Design the front wheel of a pool robot that drives it by a toothed track. Zero is the wheel's inner face; sizes run outward along the axle.

- Axle: 11.94 mm, between a collar at -1 and a washer at 35.4. The wheel turns on two bought bushes, 12 x 14 x 7, with flanges 20 mm across and 1 mm thick, counted in the 7.
- Track: 23 mm wide, from 3 to 26, pitch 12.5 mm on a line 1 mm outside the roots of its teeth, 21 teeth round the wheel. Its teeth are 3 mm high, 5.6 mm wide at the root and 3.2 at the tip.
- A separate ring from 0 to 2.5 keeps the track on; it is screwed to the wheel.
- Tyre: seat 84 mm across, from 27 to 54.
- Outer cap: rests at 54; its three bosses, at radius 28, reach in to 30, and a screw enters each from inside.

It turns at 100 rpm. Set down on one wheel, the robot puts 92 N on the tyre. The wheel works flooded, in chlorine and sun. Yearly need: 40,000.

One moulding joins sprocket, tyre rim and hub, so the track drives the tyre without a joint. ASA stands sun and chlorine.

A web 3 mm thick at 27 mm separates the two drums and is where the mould parts. The sprocket has 21 tapered grooves, 3.3 mm deep, about 0.5 mm wider than the track's teeth at each side. Three bosses inside its drum take the screws of the retaining ring. The rim is about 3 mm thick, and three low ribs tie it to the hub.

The hub runs from 0.3 to 34 mm. With the bushes' flanges that leaves 0.7 mm of end play on the axle. Their seats are 13.92 mm, a press fit, and the bore between them clears the axle. The tyre's load lies outboard, so the outer bush takes about 92 × 37 / 28 = 122 N, or 1.7 MPa on its 12 x 6 mm.

Six 7 mm holes in the web let the wheel flood and drain.

The part in CadQuery (millimetres):

```python
"""Front wheel."""

import math
import cadquery as cq

WALL = 3.0  # the web
DRAFT = 1.0
PIN_DRAFT = 0.6  # sprocket, bosses and core pins
SMALL_PILOT, SMALL_CLEAR, SMALL_BOSS = 2.3, 3.3, 6.5  # for 2.9 tapping screws
FRONT_R = 48
TYRE = 6
FLANGE_T = 2.5
WEB_AT = 27
RIM_END = 54
HUB_D, HUB_FROM, HUB_TO = 20, 0.3, 34
TRACK_PITCH = 12.5
FRONT_TEETH = 21
TRACK_LAND = 1.0
TRACK_TOOTH = 3.0
FRONT_CAP_SCREW_R = 28
CAP_ANGLES = (90, 210, 330)
WEB_HOLES, WEB_HOLE_D = 6, 7  # each wheel floods and drains through its web
BUSH_D = 14
BUSH_L = 7
TIGHT = 0.08
EASE = 0.5


def slope(degrees):
    return math.tan(math.radians(degrees))


def polar(r, degrees):
    return r * math.cos(math.radians(degrees)), r * math.sin(math.radians(degrees))


def outline(corners, inset):
    """The corners (u, v), given anticlockwise, moved in by inset."""
    points, moved = [cq.Vector(*c) for c in corners], []
    for k, b in enumerate(points):
        before = (b - points[k - 1]).normalized()
        after = (points[(k + 1) % len(points)] - b).normalized()
        scale = inset / (1 + before.dot(after))
        moved.append((b.x - (before.y + after.y) * scale, b.y + (before.x + after.x) * scale))
    return moved


def peg(point, d, length, draft=PIN_DRAFT):
    """A round boss or core pin: d across at the point, narrowing along its way."""
    return cq.Solid.makeCone(d / 2, d / 2 - length * slope(draft), length, cq.Vector(*point), cq.Vector(0, 0, 1))


def pilot(point, length, d):
    """The cored hole for a tapping screw: its nominal size lies 6 below the mouth."""
    return peg(point, d + 0.12, length)


def sprocket(teeth, start, end):
    """The toothed drum for a track, with a groove toward +x; it narrows from start to end."""
    r = teeth * TRACK_PITCH / math.tau - TRACK_LAND
    groove = ((-3.4, 0), (-2.1, TRACK_TOOTH + 0.3), (2.1, TRACK_TOOTH + 0.3), (3.4, 0))
    corners = [polar(r - d, k * 360 / teeth + math.degrees(u / r)) for k in range(teeth) for u, d in groove]
    return (
        cq.Workplane("XY", origin=(0, 0, end))
        .polyline(outline(corners, (start - end) * slope(PIN_DRAFT)))
        .close()
        .workplane(offset=start - end)
        .polyline(corners)
        .close()
        .loft(ruled=True)
    )


def drum_r(teeth):
    """Inside radius of a sprocket's drum."""
    return teeth * TRACK_PITCH / math.tau - TRACK_LAND - TRACK_TOOTH - 2.8


def flange_screws(teeth):
    """A boss behind every seventh tooth of a sprocket takes a screw, and keys the flange."""
    return [polar(drum_r(teeth) + 1.7, (k + 0.5) * 360 / teeth) for k in range(0, teeth, 7)]


def wheel(teeth, radius, ribs):
    """Sprocket, web, rim and hub, with low ribs on the outer side."""
    rim, web, r, seat = radius - TYRE, WEB_AT + WALL, (BUSH_D - TIGHT) / 2, BUSH_L - 0.9
    depth = WEB_AT - FLANGE_T
    bore = [
        (r + 0.3, HUB_TO),
        (r + 0.055, HUB_TO - EASE),
        (r, HUB_TO - seat),
        (r - 0.7, HUB_TO - seat),
        (r - 0.3, HUB_FROM + seat),
        (r, HUB_FROM + seat),
        (r + 0.055, HUB_FROM + EASE),
        (r + 0.3, HUB_FROM),
    ]
    section = bore + [
        (HUB_D / 2 - 0.3, HUB_FROM),
        (HUB_D / 2, WEB_AT),
        (rim, WEB_AT),
        (rim - 0.3, RIM_END),
        (rim - 2.7, RIM_END),
        (rim - 3, web),
        (HUB_D / 2, web),
        (HUB_D / 2 - 0.1, HUB_TO),
    ]

    part = sprocket(teeth, WEB_AT, FLANGE_T).cut(peg((0, 0, FLANGE_T), 2 * drum_r(teeth), depth))
    for x, y in flange_screws(teeth):
        part = part.union(peg((x, y, FLANGE_T), SMALL_BOSS, depth, -PIN_DRAFT))
    part = part.union(cq.Workplane("XZ").polyline(section).close().revolve(360, (0, 0, 0), (0, 1, 0)))

    u0, u1 = HUB_D / 2 - 1, rim - 2
    rib = (
        cq.Workplane("XY", origin=(0, 0, web - 1))
        .center((u0 + u1) / 2, 0)
        .rect(u1 - u0, 2.2)
        .extrude(HUB_TO - 0.5 - (web - 1), taper=DRAFT)
    )
    for k in range(ribs):
        part = part.union(rib.rotate((0, 0, 0), (0, 0, 1), 30 + k * 360 / ribs))

    part = part.cut(
        cq.Workplane("XY", origin=(0, 0, WEB_AT))
        .polarArray(drum_r(teeth) - WEB_HOLE_D / 2 - 0.5, 0, 360, WEB_HOLES)
        .circle(WEB_HOLE_D / 2)
        .extrude(WALL)
    )
    for x, y in flange_screws(teeth):
        part = part.cut(pilot((x, y, FLANGE_T), depth, SMALL_PILOT))
    return part


cap_screws = (
    cq.Workplane("XY")
    .polarArray(FRONT_CAP_SCREW_R, CAP_ANGLES[0], 360, len(CAP_ANGLES))
    .circle(SMALL_CLEAR / 2)
    .extrude(RIM_END)
)

result = wheel(FRONT_TEETH, FRONT_R, 3).cut(cap_screws)
```
